On our rotary table a 60 mm dial turns with the crank. It has 120 ticks, each worth 2 minutes of arc, and we want to read 20 seconds. This part is the fixed scale beside it, and also the hub by which the user swings the worm's sleeve.

The sleeve's nose is 22.96 mm in diameter and runs 19 mm from a shoulder to the dial's face. The nose has no keyway. An M5 lever pin has to be carried here and must drive the nose. A wave washer, 42 x 51 mm, must be held between this part and the dial at a height of 2 mm, where it gives 90 N. Scribed lines are 0.2 mm wide. Oily hands, coolant. We need 1,000 a year.

To split a tick into six, the vernier's lines stand 5.5 degrees apart, against 6 degrees for two steps of the dial. Each step is then half a degree, or 20 seconds. At 30 mm radius that is 0.26 mm, just wider than a scribed line, so the scale takes the dial's full 60 mm. Seven lines give the six steps.

The collar is 18.5 mm long, which leaves 0.5 mm to the dial. A seat 52 mm across and 1.5 mm deep holds the wave washer, and with the gap it makes up the 2 mm working height.

At the other end a hub 40 mm across carries two opposed M5 threads. The lever pin goes through one and a set screw through the other, and both bear on the nose, so no key is needed. A 3.5 mm bevel leads up to the scale.

It is turned from free-cutting steel, scribed and satin plated so that the lines show without glare.

The model, in CadQuery:

```python
"""Vernier collar. Its hub carries the lever pin; the wave washer lies in its scale face."""

from math import cos, radians, sin, tan
import cadquery as cq

BREAK = 0.5
FINE_BREAK = 0.3
TICK_W, TICK_ANGLE = 0.2, 60  # scribed vee lines; each scale lists them by length
SLEEVE_NOSE_D = 23
VERNIER_X, DIAL_X, DIAL_D, VERNIER_BEVEL, GAP = 94.5, 113.5, 60, 3.5, 0.5
VERNIER_HUB_D = 40
VERNIER_HUB_L = 7
PIN_Z = 3.7
PIN_AT = 54
WAVE_SEAT_D = 52
WAVE_SEAT_L = 1.5
VERNIER_L = DIAL_X - VERNIER_X - GAP
VERNIER_TICKS = {3: [5.5 * k for k in (-2, -1, 1, 2)], 5: [5.5 * k for k in (-3, 0, 3)]}  # 20 seconds each


def engraved(body, ticks, radius, z, way):
    """Scale ticks that start at the edge of a rim and run up (1) or down (-1) it."""
    depth = TICK_W / 2 / tan(radians(TICK_ANGLE / 2))
    for length, angles in ticks.items():
        vee = (
            cq.Workplane("XY", origin=(0, 0, z))
            .polyline([(radius - depth, 0), (radius + depth, -TICK_W), (radius + depth, TICK_W)])
            .close()
            .extrude(way * length)
        )
        for a in angles:
            body = body.cut(vee.rotate((0, 0, 0), (0, 0, 1), a))
    return body


r, bore, seat = DIAL_D / 2, SLEEVE_NOSE_D / 2, VERNIER_L - WAVE_SEAT_L
hub, wave = VERNIER_HUB_D / 2, WAVE_SEAT_D / 2
collar = (
    cq.Workplane("XZ")
    .polyline([
        (bore, BREAK), (bore + BREAK, 0),
        (hub - FINE_BREAK, 0), (hub, FINE_BREAK),
        (hub, VERNIER_HUB_L), (r - VERNIER_BEVEL, VERNIER_HUB_L),
        (r, VERNIER_HUB_L + VERNIER_BEVEL),
        (r, VERNIER_L - FINE_BREAK), (r - FINE_BREAK, VERNIER_L),
        (wave + FINE_BREAK, VERNIER_L), (wave, VERNIER_L - FINE_BREAK),
        (wave, seat), (bore, seat),
    ])
    .close()
    .revolve(360, (0, 0), (0, 1))
)

# The pin hole and the screw hole face each other across the bore
pin_angle = radians(PIN_AT - 90)
pin_plane = cq.Plane(origin=(0, 0, PIN_Z), xDir=(0, 0, 1), normal=(cos(pin_angle), sin(pin_angle), 0))
collar = collar.cut(cq.Workplane(pin_plane).circle(5 / 2).extrude(hub + 1, both=True))

result = engraved(collar, VERNIER_TICKS, r, VERNIER_L, -1)
```
